The hinged lid of a cleaning robot is held open by a friction stay that pushes or pulls with up to 300 N, and the stay's lower end needs an anchor on the 3 mm steel deck under the lid; 1,000 a year. The stay turns on a shoulder screw with an M6 thread 11 mm long, whose level axis lies 14 mm above the deck; its eye is 9.6 mm wide and runs on a 10 mm shoulder beside the anchor, and the stay leans 8 to 14° forward from upright as the lid moves. Ahead of the axis a tank cap comes within 15 mm and a hole in the deck within 17 mm, behind it the deck starts to bend up into a wall at 19 mm, and water gets spilt here.

The stay pulls almost straight up, but beside the anchor rather than in line with it. A 6 mm plate puts the pull 8 mm from its own middle, so 300 N bends it with 2.4 N m. At the screw hole, where 15 mm of width is left, that is about 26 N/mm².

The 11 mm thread passes through 6 mm of tapped plate and leaves room for a thin nut behind.

The foot is 26 mm wide, 13 mm to each side of the axis, which clears the cap by 2 mm, the hole by 4 and the deck's bend by 6. Above that the plate narrows to a rounded top 9 mm over the axis.

A tab 10 mm wide stands in a slot in the deck and sets the place for welding. The lug is laser-cut from S235 and powder coated with the deck against spills.

The part in build123d (millimetres):

```python
"""Stay lug.

x runs to the robot's left from the middle of the plate, y rearward, z up.
The stay's axis lies at y = 558, z = 875, and the deck's upper face at z = 861.
"""

import math
from build123d import *

ADD = Mode.ADD
CUT = Mode.SUBTRACT
SHEET = 3
LUG = 6
TAB = 20
SHELF_Z = 395
STAY_FOOT = (558, 875)
TANK = (456, 198, 455)
PAD_GAP = 8
TANK_TOP = SHELF_Z + TANK[2]
TANK_DECK_Z = TANK_TOP + PAD_GAP


def along(x):
    """Sketch in y, z at x; it extrudes to the left."""
    return Plane.YZ.offset(x)


def outline(points, radius=0):
    """A polygon with round corners; a third number is that corner's own radius."""
    flat = [tuple(p)[:2] for p in points]
    turn = sum(a[0] * b[1] - b[0] * a[1] for a, b in zip(flat, flat[1:] + flat[:1]))
    with BuildSketch(mode=Mode.PRIVATE) as sketch:
        Polygon(*(flat if turn > 0 else flat[::-1]), align=None)
        for p in points:
            if r := (p[2] if len(p) > 2 else radius):
                fillet(sketch.vertices().sort_by_distance((p[0], p[1], 0))[0], r)
    return sketch.sketch


def rectangle(u0, u1, v0, v1, radius=0):
    return outline([(u0, v0), (u1, v0), (u1, v1), (u0, v1)], radius)


def pad(plane, sketch, depth, mode=ADD, taper=0):
    """Extrudes a sketch from a plane; with taper it narrows as it goes."""
    return extrude(plane * sketch, abs(depth), dir=plane.z_dir * math.copysign(1, depth), taper=taper, mode=mode)


def drill(seats, d, depth, start=0):
    """Holes along the shanks of screws, from start to depth under their heads."""
    add([s * Pos(0, 0, -depth) * Solid.make_cylinder(d / 2, depth - start) for s in seats], mode=CUT)


def holes(plane, points, d, depth):
    drill([plane.location * Pos(u, v, depth) for u, v in points], d, depth)


def tab(u, v0, v1, width=TAB):
    return rectangle(u - width / 2, u + width / 2, v0, v1)


(y, z), low = STAY_FOOT, TANK_DECK_Z + SHEET
with BuildPart() as lug:
    pad(along(-LUG / 2), outline([(y - 13, low), (y + 13, low), (y + 9, z + 9, 7), (y - 9, z + 9, 7)]) + tab(y, TANK_DECK_Z, low, TAB / 2), LUG)
    holes(along(-LUG / 2), [STAY_FOOT], 6, LUG)

result = lug.part
```
